- Passes torque from a gear to a crankshaft in a toy's leg drive, and lets the gear slip when a child holds a leg.
- Datum: the gear's dimpled face, z = 0, on the crankshaft axis; the gear lies on the plus side.
- Shaft: 3 mm square steel, corners rounded 0.4.
- Gear: 3 thick, bore 5.95, free to slide. Four dimples on a 7 mm radius, 0.6 deep, 1.2 across at the floor, flanks at 30° to the face.
- A spring presses the gear on with 8 N. Slip torque up to 68 mN m.
- Two cranks are pushed onto the shaft and must stop at z = +6 and z = -22.
- A pinion flange comes within 9.5 mm of the axis from z = -2 to -0.5. A wheel comes within 3.4 mm from z = -7.7 to -3.3.
- Greased, indoors. 100,000 a year.

The plate has three jobs: take the gear's torque through its dimples, be its bearing, and space the cranks. One moulding does all three. I choose PA6, which is tough under repeated slipping.

The disc is 18 mm across, so it passes the pinion flange with 0.5 mm to spare, and 2 mm thick. Four studs, 0.5 mm high with 30° flanks, seat in the dimples without touching bottom. At 8 N they slip near 8 x 7 x tan 45° = 56 mN m, taking 15° for friction.

A 5.8 mm hub carries the gear and ends at +6. On the other side a slim sleeve runs to -22; it is at most 6.2 mm across, to pass the wheel. The cranks seat on both ends.

Only 8 mm of the square bore grips, at 2.95 mm. The rest opens toward the sleeve's end with draft, so the core pulls out and the plate pushes on easily.

The model, in CadQuery:

```python
"""Overload plate. It is pushed onto the square crankshaft, and both cranks seat on its ends."""

import math
import cadquery as cq

RIB_DRAFT = 0.6

LEG_GEAR_X, PLATE_T, PLATE_D = 8, 2, 18
STUD_R, STUD_TIP, STUD_H, STUD_RAMP = 7, 1.5, 0.5, 30
CRANKSHAFT_R = 0.4
PLATE_PRESS = 2.95
CRANK_HUB_D = 5.8
CRANK_HUB_X = 14


def slope(length, angle):
    return abs(length) * math.tan(math.radians(angle))


def square(width):
    return cq.Sketch().rect(width, width).vertices().fillet(CRANKSHAFT_R)


end, hub = -LEG_GEAR_X - CRANK_HUB_X, CRANK_HUB_X - LEG_GEAR_X
hub_r = CRANK_HUB_D / 2
rib_slope = slope(end + PLATE_T, RIB_DRAFT)

plate = (
    cq.Workplane("XZ")
    .polyline([
        (0, hub),
        (hub_r - 0.2, hub),
        (hub_r, hub - 0.2),
        (hub_r, 0),
        (PLATE_D / 2, 0),
        (PLATE_D / 2, -PLATE_T),
        (hub_r + rib_slope, -PLATE_T),
        (hub_r, end),
        (0, end),
    ])
    .close()
    .revolve(360, (0, 0), (0, 1))
)

stud = cq.Solid.makeCone(STUD_TIP / 2 + slope(STUD_H, 90 - STUD_RAMP), STUD_TIP / 2, STUD_H)
studs = cq.Workplane("XY").polarArray(STUD_R, 0, 360, 4).eachpoint(lambda loc: stud.moved(loc))
plate = plate.union(studs)

press_hole = (
    cq.Workplane("XY", origin=(0, 0, -PLATE_T))
    .placeSketch(square(PLATE_PRESS))
    .extrude(hub + PLATE_T)
)
drafted_hole = (
    cq.Workplane("XY", origin=(0, 0, end))
    .placeSketch(square(PLATE_PRESS + 2 * rib_slope))
    .extrude(-PLATE_T - end, taper=RIB_DRAFT)
)

result = plate.cut(press_hole).cut(drafted_hole)
```
